- Closes the lower end of a tiller's control head and joins it to the arm underneath.
- Head: upright steel box tube, 60 mm wide, 40 mm deep, 2 mm wall, 4 mm outer corner radius.
- Arm: upright flat steel tube, 50 mm wide and 20 mm deep, 2 mm wall, 4 mm outer corner radius. It comes up through the floor and ends 5 mm inside the head.
- Datum: the middle of the head. The arm's middle lies 8 mm behind it, and the two are in line sideways.
- A handle welded to both head and arm shares the hand force of up to 300 N.
- Two push buttons and their wiring sit above, so the bottom should be shut.
- 300 a year, indoors.

The arm sits so far back that its rear face comes within 2 mm of the head's rear face. A floor cut to the head's outline would leave a 1.85 mm strip behind the opening, which would burn away in welding. I let the plate stand out 2 mm at the rear, making it 42 x 60 mm. The strip becomes 3.85 mm, and the ledge takes a fillet weld to the head.

The opening is 20.3 x 50.3 mm, 0.15 mm of play a side, so the arm slides through and is held square while it is tacked. Sheet of 2 mm matches both tubes' walls, so all three heat evenly. The plate's outer corners follow the head's 4 mm radius. Square corners in the opening would leave a gap of 1.9 mm at each of the arm's round corners, and the bottom would not be shut. I round them to 3 mm; that leaves 0.6 mm, which the weld round the arm closes. It is laser-cut S235, tumbled, since the projecting edge is within reach of a hand.

The model, in CadQuery:

```python
"""Head floor. The origin is the middle of the plate's underside, 1 mm behind the head's middle; x runs to the rear, z up."""

import math
import cadquery as cq


def sin(angle):
    return math.sin(math.radians(angle))


def cos(angle):
    return math.cos(math.radians(angle))


def polar(centre, radius, angle):
    return centre[0] + radius * cos(angle), centre[1] + radius * sin(angle)


TILLER_PIVOT = (-205, 227)
TILLER_RISE = 35
BAR_W = 50
BAR_T = 20
BAR_R = 300
BAR_START = 25
BAR_STRAIGHT = 101
BAR_KNEE = polar(TILLER_PIVOT, BAR_START + BAR_STRAIGHT, 180 - TILLER_RISE)
BAR_X = BAR_KNEE[0] - BAR_R * (1 - sin(TILLER_RISE))
GRIP_X = BAR_X - 8
GRIP_W = 60
GRIP_DEPTH = 40
GRIP_WALL = 2

floor = (
    cq.Workplane("XY")
    .rect(GRIP_DEPTH + 2, GRIP_W)
    .extrude(GRIP_WALL)
    .edges("|Z")
    .fillet(2 * GRIP_WALL)
)

# follows the arm's round corners, for the weld to close
opening = (
    cq.Workplane("XY")
    .center(BAR_X - GRIP_X - 1, 0)
    .rect(BAR_T + 0.3, BAR_W + 0.3)
    .extrude(GRIP_WALL)
    .edges("|Z")
    .fillet(3)
)

result = floor.cut(opening)
```
